The iron core of a small brushless motor is a stack of these sheets, inside a ring of turning magnets. One sheet is to be designed; 450,000 are needed a year.
- Core length: about 16 mm, to match the magnets.
- Inside: a tube 11.12 mm across with a flat 5.3 mm from the axis, which must clock the core. It is glued on, with a 0.04 mm bond line.
- Outside: fourteen magnets, inner faces on 23.6 mm diameter. At least 0.2 mm of air must remain.
- Winding: twelve coils, one to a tooth, each nine turns of 0.5 mm wire, laid by a flyer from outside over 0.15 mm of insulation.
- The field alternates at 327 Hz at rated speed. Iron and friction together may lose well under 1 W.
- Peak torque is 150 mN m.

At 327 Hz the sheet must be thin. M270-35A at 0.35 mm is not thin enough: the magnets drive the teeth to about 1.8 T and the yoke to 1.6 T, where this steel loses roughly 38 W/kg on average, so the 23 g core would take about 0.9 W before any friction. I therefore chose 0.2 mm steel of grade NO20, which loses about a third less and brings the core to some 0.6 W. The two greased bearings drag about 0.3 mN m, or 0.1 W at rated speed, which makes some 0.7 W together. A core takes 79 sheets, 15.8 mm, and a year 790,000, where 0.35 mm sheet would need 45 and 450,000. The quantity pays for a progressive die, and strip with a bonding varnish lets the stack be baked solid without rivets or welds.

The outside is 23 mm, which leaves 0.3 mm of air to the magnets. Twelve teeth, 2.2 mm wide, stand on a yoke 1.3 mm thick. A tooth's flux splits two ways in the yoke, so half a tooth, 1.1 mm, is the least it needs.

The slots open outward for the flyer. Their 1.4 mm mouths leave 1.1 mm after insulation, twice the wire. Between the mouths, pole shoes widen each tooth toward the magnets and keep the turns in. Slot corners are rounded to 0.25 mm, so that the insulation covers them.

The bore is 11.2 mm, with a flat 5.34 mm from the axis behind one tooth, which gives the 0.04 mm glue line on both.

The model, in FreeCAD:

```python
"""Lamination."""

from math import cos, radians, sin, tan

import FreeCAD as App
import Part
from FreeCAD import Vector

GLUE = 0.04  # bond line in the stack's bore
STATOR_BORE = 11.2
TUBE_FLAT = 5.3  # clocks the stack
TEETH = 12
STATOR_D = 23
SHEET = 0.2  # NO20; thin, for low loss at 327 Hz
YOKE_R = 6.9
TOOTH_W = 2.2
SHOE_X = 10.75  # underside of the pole shoes
SLOT_MOUTH = 1.4
SLOT_R = 0.25


def slot_outline(grow=0.0):
    """Corners of one winding slot that opens toward +x; grow moves the iron's walls into it."""
    half = radians(180 / TEETH)
    flank, shoe, mouth, root = TOOTH_W / 2 + grow, SHOE_X - grow, SLOT_MOUTH / 2 - grow, YOKE_R + grow
    side = [
        (root, root * tan(half) - flank / cos(half)),
        (shoe * cos(half) + flank * sin(half), shoe * sin(half) - flank * cos(half)),
        ((shoe - mouth * sin(half)) / cos(half), mouth),
        (STATOR_D / 2 + SLOT_R, mouth),
    ]
    return [(x, -y) for x, y in side] + side[::-1]


def slot_solid(grow=0.0):
    points = [Vector(x, y, 0) for x, y in slot_outline(grow)]
    solid = Part.Face(Part.makePolygon(points + points[:1])).extrude(Vector(0, 0, SHEET))
    upright = [e for e in solid.Edges if abs(e.Vertexes[0].Z - e.Vertexes[-1].Z) > SHEET / 2]
    return solid.makeFillet(SLOT_R - grow, upright)


Z = Vector(0, 0, 1)
slot = slot_solid()
slots = [slot.rotated(Vector(), Z, (i + 0.5) * 360 / TEETH) for i in range(TEETH)]

# Flat in the bore
flat = Part.makeBox(
    YOKE_R - TUBE_FLAT, STATOR_BORE / 2, SHEET, Vector(TUBE_FLAT + GLUE, -STATOR_BORE / 4, 0)
)
bore = Part.makeCylinder(STATOR_BORE / 2, SHEET).cut(flat)

# Turned so that the disc's seam falls in a slot mouth
disc = Part.makeCylinder(STATOR_D / 2, SHEET).rotated(Vector(), Z, 180 / TEETH)
lamination = disc.cut(bore).cut(slots).removeSplitter()

result = lamination
Part.show(result)
```
